- Keeps an 80 mm hanging pin from sliding out of, or turning in, the strap that holds it on an excavator grab.
- Datum: outer face of the strap, on the pin's axis.
- Strap: 32 mm plate, bored 80.25 mm; this part is welded to its outer face.
- Pin: ends 63 mm beyond the datum. It has a 16.5 mm cross hole 32 mm out, for an M16 × 150 bolt with a locknut.
- Load: up to 10 kN along the pin; the hanging load itself stays in the strap.
- The pin must still slide in after welding.
- Outdoors, painted, wet sand.
- One per grab, 40 a year.

Only the cross bolt's load passes through here, so a plain ring of S355 will do, turned from tube and cross drilled.

The bore is 81 mm, 1 mm over the pin. The strap's close bore locates the pin, and the ring may shrink or sit slightly off centre after welding without gripping it.

The outside is 120 mm. The bolt then spans 120 mm, and a 150 mm bolt has 30 mm left for its locknut. The 16.5 mm hole sits 32 mm from the strap, in line with the pin's own. A length of 55 mm leaves 15 mm of wall beyond the hole and lets the pin's end stand out 8 mm.

At 10 kN the bolt, cut at two sections of 157 mm², sees 32 MPa. Chamfers of 1 mm at the bore lead the pin in.

CAD program (CadQuery, mm):

```python
"""Pin collar."""

import cadquery as cq

LEAD_IN = 1  # chamfer at both mouths of the bore and round the outside of the free end

BOSS_D, COLLAR_L, CROSS_BOLT_OUT, CROSS_BOLT_HOLE = 120, 55, 32, 16.5
SWING_PIN_D = 80
BOSS_BORE = SWING_PIN_D + 1

collar = (
    cq.Workplane("XY")
    .circle(BOSS_D / 2)
    .circle(BOSS_BORE / 2)
    .extrude(COLLAR_L)
    .faces(">Z").edges().chamfer(LEAD_IN)
    .faces("<Z").edges(cq.selectors.RadiusNthSelector(0)).chamfer(LEAD_IN)
)

cross_bolt = (
    cq.Workplane("XZ", origin=(0, 0, CROSS_BOLT_OUT))
    .circle(CROSS_BOLT_HOLE / 2)
    .extrude(BOSS_D, both=True)
)

result = collar.cut(cross_bolt)
```
